This plate is the left wall of a show head's inner frame. The datum is the nodding axis: y to the rear, z up. Its inner face lies 22.5 mm from the middle plane. Positions are (y, z) in mm.

- M3 screws into the neck link: (±11, 36).
- Eye bracket, 2.9 mm screws: (−50, 56.5), (−41, 56.5).
- Skull mount, 2.9 mm screws: (−25, 134), (8, 134).
- Cross spacers, M3: (−42, 118), (26, 112).
- Jaw pivot, an M3 screw: (−30, 46). The jaw's arm begins 28.5 mm from the middle plane, outside a 3 mm sleeve.
- Eyelid servo: body 12.2 × 22.8 mm, output at (−22, 68), long end up. Its ears, 2.5 mm thick, take M2 × 5 screws at (−22, 59.4) and (−22, 87.2) and bear on the outside. Its lead, 2.5 mm thick, leaves from the middle of the lower end, 12 mm inside the plate's outer face.

The head weighs 2.5 kg and may be pushed with 97 N at z = 90. Sixty a year.

The jaw's sleeve puts the outer face 25.5 mm from the middle plane, so the plate is 3 mm thick. All features lie in one plane: 5052 sheet, laser cut, then drilled and tapped.

Three millimetres hold six turns of M3 for the jaw pivot. The servo's M2 screws reach 2.5 mm in, which is six turns too. No nuts are needed where jaw and servo leave no room for them. The other eight holes are 3.4 mm clearance.

The servo window is 17.2 × 23.3 mm: 0.25 mm larger on each side than the body, and another 4.5 mm to the rear. The lead stands 2.5 mm out of the lower end, where the gap is 0.25 mm, so a plain window would not let the servo in. A notch straight below the lead would cut into the M2 hole, which begins 1.25 mm under the window. The notch in the lower edge, 4 mm wide and 3 mm deep, is therefore centred 4.5 mm to the rear of the M2 screw, and leaves 1.5 mm of metal beside its hole. The servo enters 4.5 mm too far back and slides forward once its lead is through.

The outline is 90 × 113 mm, with 4 mm corners, and just encloses the holes. A 97 N push acts 54 mm above the neck screws. Shared by two plates with screws 22 mm apart, it loads each screw with 119 N up or down and 24 N along the push, together 121 N.

CAD program (CadQuery, mm):

```python
"""Left side plate. Drawn flat: x is the head's y, y its z."""

import cadquery as cq

CLEAR = {2: 2.4, 2.5: 2.9, 3: 3.4, 4: 4.5, 5: 5.5, 6: 6.6, 8: 9}  # ISO 273 medium
JAW_Y, JAW_Z = -30, 46
LINK_REACH, LINK_FOOT_T, LINK_PITCH = 42, 12, 22
SIDE_T = 3
SIDE_OUTLINE = ((-18, 29), (18, 29), (30, 44), (34, 112), (26, 142), (-46, 142), (-56, 112), (-56, 48), (-38, 37))
BRACKET_SCREWS, MOUNT_SCREWS, SPACERS = ((-50, 56.5), (-41, 56.5)), ((-25, 134), (8, 134)), ((-42, 118), (26, 112))
MICRO_LENGTH, MICRO_WIDTH, MICRO_PITCH, MICRO_SCREW, MICRO_END = 22.8, 12.2, 27.8, 2, 6.1
PLAY = 0.25
ENTRY, LEAD_W, LEAD_DEPTH = 4.5, 4, 3  # how far behind its seat the servo goes in, and the notch that its lead passes there, clear of the M2 hole
LID_CRANK_AT = (-22, 68)


def block(x, y, z):
    """A box between two values on each axis."""
    size = [b - a for a, b in (x, y, z)]
    return cq.Workplane("XY").box(*size, centered=False).translate((x[0], y[0], z[0]))


y, z = LID_CRANK_AT
middle = z - MICRO_END + MICRO_LENGTH / 2
EAR_HOLES = [(y, middle - MICRO_PITCH / 2), (y, middle + MICRO_PITCH / 2)]
LINK_SCREWS = [(i * LINK_PITCH / 2, LINK_REACH - LINK_FOOT_T / 2) for i in (-1, 1)]

plate = cq.Workplane("XY").polyline(SIDE_OUTLINE).close().extrude(SIDE_T).edges("|Z").fillet(4)
plate = plate.cut(block((y - MICRO_WIDTH / 2 - PLAY, y + MICRO_WIDTH / 2 + PLAY + ENTRY), (z - MICRO_END - PLAY, z - MICRO_END + MICRO_LENGTH + PLAY), (0, SIDE_T)))
plate = plate.cut(block((y + ENTRY - LEAD_W / 2, y + ENTRY + LEAD_W / 2), (z - MICRO_END - PLAY - LEAD_DEPTH, z), (0, SIDE_T)))  # the lead passes here, then the servo slides forward

result = (
    plate.faces(">Z").workplane(origin=(0, 0, 0))
    .pushPoints(EAR_HOLES).hole(MICRO_SCREW)
    .pushPoints([*LINK_SCREWS, *BRACKET_SCREWS, *MOUNT_SCREWS, *SPACERS]).hole(CLEAR[3])
    .pushPoints([(JAW_Y, JAW_Z)]).hole(3)
)
```
